This is the housing of a standard 60 x 60 x 25 mm fan in a server's CPU cooler: it carries the motor and guides the air. Heights are from the outlet face. A bracket there has M3 threads on a 50 mm square; the screws have 7 mm washers and are driven from the intake side. On the intake face, rivets for 4.3 mm holes clamp a guard and need 4 mm of material. The motor has an 8 mm bearing tube and a 27 mm circuit board at 5.5 mm. Its seven-bladed impeller, 55.6 mm across with a 31 mm hub, turns at 8,400 rpm between 7.5 and 23 mm. Four 1.4 mm wires must leave sideways and be held. Air enters at 35 °C. 50,000 a year.

Two 4 mm flanges have 4.3 mm holes on the 50 mm square. The corners between them are open, so a screw can be put in from the side and driven through the front flange's hole.

The bore is 57 mm across at the struts and widens by 0.4 mm towards the intake, which leaves the blades 0.7 to 0.9 mm there. Both ends flare as far as the square allows. That thins the sides to about 1 mm at the intake.

Four struts carry a 31 mm motor seat with an 8.15 mm hole for the tube, glued in. With seven blades, no two reach a strut at the same moment. One strut is wider and has a groove for the wires, where two pairs of ribs narrow to 2.4 mm and pinch the 2.8 mm bundle. This strut's outer end is trimmed flush with the side, 30 mm from the axis. Left square, one corner of it would stand 0.3 mm out of the housing's 60 mm square, beside the wires' exit.

It is injection moulded in flame-retardant PBT with 30% glass. Four slides form the open corners.

CAD program (build123d, mm):

```python
"""Fan frame."""

from build123d import *

FAN = 60
FAN_T = 25
FAN_R = 4
FAN_FLANGE = 4
FAN_HOLES = 50
FAN_HOLE = 4.3
BORE_R, MOUTH_R, BARREL_R, FLARE_R, FLARE_L, HEAD_ROOM = 28.5, 32, 31, 33, 4.5, 7.4
WALL, DRAFT, BLEND_R = 1.5, 1, 0.8
HUB_D, BOSS_D, BOSS_H, STRUT_W = 31, 11, 5.5, 2.2
LEAD_ANGLE, LEAD_W, LEAD_DEPTH, LEAD_FROM = -25, 3.2, 3, 8.5
GRIP_AT, GRIP_GAP, GRIP_R = (20, 26), 2.4, 1  # two pairs of ribs pinch the lead in its groove
TUBE_D = 8
GLUE = 0.15
UP = (Align.CENTER, Align.CENTER, Align.MIN)
FAN_CORNERS = GridLocations(FAN_HOLES, FAN_HOLES, 2, 2).locations


def outline(corners):
    """A face from corners (x, y) or (x, y, radius)."""
    with BuildSketch(mode=Mode.PRIVATE) as sketch:
        Polygon(*[c[:2] for c in corners], align=None)
        for x, y, r in (c for c in corners if len(c) == 3):
            fillet(sketch.vertices().sort_by_distance((x, y, 0))[0], r)
    face = sketch.face()
    return face if face.normal_at().Z > 0 else -face


def turned(corners):
    """A solid of revolution about z from corners (r, z)."""
    return Solid.revolve(Plane.XZ * outline(corners), 360, Axis.Z)


def fan_bore():
    """The air's way: narrowest at the struts, flared at both ends as far as the square allows."""
    with BuildPart() as bore:
        with BuildSketch(Plane.XY.offset(FLARE_L)) as throat:
            Rectangle(2 * BORE_R + 0.2, 2 * BORE_R + 0.2)
        extrude(throat.sketch, FAN_T - FLARE_L, taper=-DRAFT)
        extrude(throat.sketch, -FLARE_L, taper=-DRAFT)
        add(turned([(0, 0), (MOUTH_R, 0), (BORE_R, FLARE_L), (BORE_R + 0.2, FAN_T - FLARE_L), (MOUTH_R, FAN_T), (0, FAN_T)]), mode=Mode.INTERSECT)
    return bore.part


def lead_groove():
    with BuildPart() as groove:
        with BuildSketch(Plane.XY.offset(LEAD_DEPTH)):
            with PolarLocations(LEAD_FROM, 1, LEAD_ANGLE):
                Rectangle(FAN / 2, LEAD_W, align=(Align.MIN, Align.CENTER))
            with Locations(Rot(0, 0, LEAD_ANGLE)), Locations(*[(r, s * (GRIP_GAP / 2 + GRIP_R)) for r in GRIP_AT for s in (-1, 1)]):
                Circle(GRIP_R, mode=Mode.SUBTRACT)
        extrude(amount=-LEAD_DEPTH, taper=-DRAFT)
    return groove.part


low, high = FAN_FLANGE, FAN_T - FAN_FLANGE
with BuildPart() as frame:
    with BuildSketch():
        RectangleRounded(FAN, FAN, FAN_R)
    extrude(amount=FAN_T)
    add(turned([(FAN, low - 0.3), (FLARE_R, low, BLEND_R), (BARREL_R, 2 * low, low), (BARREL_R, high - low, low), (FLARE_R, high, BLEND_R), (FAN, high + 0.3)]), mode=Mode.SUBTRACT)
    with Locations(*[Pos(0, 0, low) * corner for corner in FAN_CORNERS]):
        Cylinder(HEAD_ROOM / 2, high - low, align=UP, mode=Mode.SUBTRACT)
    with Locations(*FAN_CORNERS):
        Hole(FAN_HOLE / 2)
    add(fan_bore(), mode=Mode.SUBTRACT)
    # Motor seat on four struts; the wide one carries the lead
    with BuildSketch(Plane.XY.offset(FLARE_L)):
        Circle(HUB_D / 2)
        Rectangle(STRUT_W, 2 * MOUTH_R, rotation=LEAD_ANGLE)
        Rectangle(2 * MOUTH_R, STRUT_W, rotation=LEAD_ANGLE)
        Rectangle(MOUTH_R, LEAD_W + 2 * WALL, rotation=LEAD_ANGLE, align=(Align.MIN, Align.CENTER))
    extrude(amount=-FLARE_L, taper=DRAFT)
    Box(FAN, FAN, FAN_T, align=UP, mode=Mode.INTERSECT)  # trims the wide strut's end flush with the side
    with BuildSketch(Plane.XY.offset(WALL)):
        Circle(HUB_D / 2 - WALL)
    extrude(amount=FLARE_L, taper=-DRAFT, mode=Mode.SUBTRACT)
    with BuildSketch(Plane.XY.offset(WALL)):
        Circle(BOSS_D / 2)
    extrude(amount=BOSS_H - WALL, taper=DRAFT)
    Hole((TUBE_D + GLUE) / 2)
    add(lead_groove(), mode=Mode.SUBTRACT)

result = frame.part
```
